When a training quadcopter flies nose-first into a wall, its battery wants to carry on. This wall stops it.

- It stands across the body between a deck and a roof, each 2 mm thick and 35 mm apart. Both have slots 7 mm long and 2.4 mm wide with round ends, centred 13 mm either side of the middle.
- Directly ahead of it are two round posts, 6 mm across, 22.5 mm either side of the middle. It may lean on them.
- The battery pushes forward with 65 N through a foam cushion 31 mm wide and 27 mm high.
- Supply wires run fore and aft past both sides, 17 to 22 mm from the middle and up to 12 mm above the deck.
- A 2.3 mm cable dips through the roof 5 mm left of the middle, seen from the nose, and passes over the wall.
- 200 a year.

The posts are the strong points, so I reckon the wall as a beam between them. On the posts alone it would bow about 2 mm, but its tabs meet the edges of their slots after 0.2 mm and then help. The sum below leaves that help out. Even if the four tabs took the whole push, their shear would be only 65 / (4 x 5 x 2) = 1.6 MPa.

I have it milled from 2 mm polycarbonate sheet, which will bend before it breaks; a laser would char the edges. A 1 mm cutter leaves a radius of 0.5 mm at the roots of the tabs, and the slots are long enough to take it.

Each post takes 32.5 N. With the push spread over 31 mm, the middle sees 32.5 x (22.5 - 7.75) = 480 N mm. The section there is 31 mm high below the cable notch: 480 x 6 / (31 x 2²) = 23 MPa, against a yield near 60.

The upper part is 49 mm wide and reaches 2 mm past the posts' centres. Below 13 mm it narrows to 33 mm, and the supply wires pass under these wings. The tabs are 5 mm wide and go through deck and roof. A notch 8 mm wide and 4 mm deep in the top edge lets the cable through.

The part in OpenSCAD (millimetres):

```openscad
// Bulkhead. The battery's front stop, drawn flat: y is the height above the deck.

$fn = 96;

PLATE_T = 2;  // this wall, the deck and the roof
POST_H = 35;
CORNER_R = 2;
GPS_LEAD_X = -5;
// it leans on the posts; the supply wires pass under its wings
BULKHEAD_W = 49;
BULKHEAD_FOOT = 33;
BULKHEAD_STEP = 13;
BULKHEAD_TAB_X = 13;
BULKHEAD_TAB_L = 5;
BULKHEAD_NOTCH = [8, 4];  // the notch passes the GPS lead
SIDES = [-1, 1];

module rounded_rectangle(size, r) {
    offset(r = r)
        square([size.x - 2 * r, size.y - 2 * r], center = true);
}

// The foot runs on below the deck and is cut at y = 0, so its corners stay sharp.
module outline() {
    half = [
        [BULKHEAD_FOOT / 2, -2 * CORNER_R],
        [BULKHEAD_FOOT / 2, BULKHEAD_STEP],
        [BULKHEAD_W / 2, BULKHEAD_STEP],
        [BULKHEAD_W / 2, POST_H]
    ];
    intersection() {
        // rounds the inner and the outer corners alike
        offset(r = CORNER_R)
            offset(r = -2 * CORNER_R)
                offset(delta = CORNER_R)
                    polygon(concat(half, [for (i = [len(half) - 1 : -1 : 0]) [-half[i].x, half[i].y]]));
        translate([-BULKHEAD_W, 0])
            square([2 * BULKHEAD_W, 2 * POST_H]);
    }
}

module plan() {
    difference() {
        union() {
            outline();
            for (side = SIDES)
                translate([side * BULKHEAD_TAB_X, POST_H / 2])
                    square([BULKHEAD_TAB_L, POST_H + 2 * PLATE_T], center = true);
        }
        translate([GPS_LEAD_X, POST_H])
            rounded_rectangle([BULKHEAD_NOTCH.x, 2 * BULKHEAD_NOTCH.y], CORNER_R);
    }
}

linear_extrude(height = PLATE_T)
    plan();
```
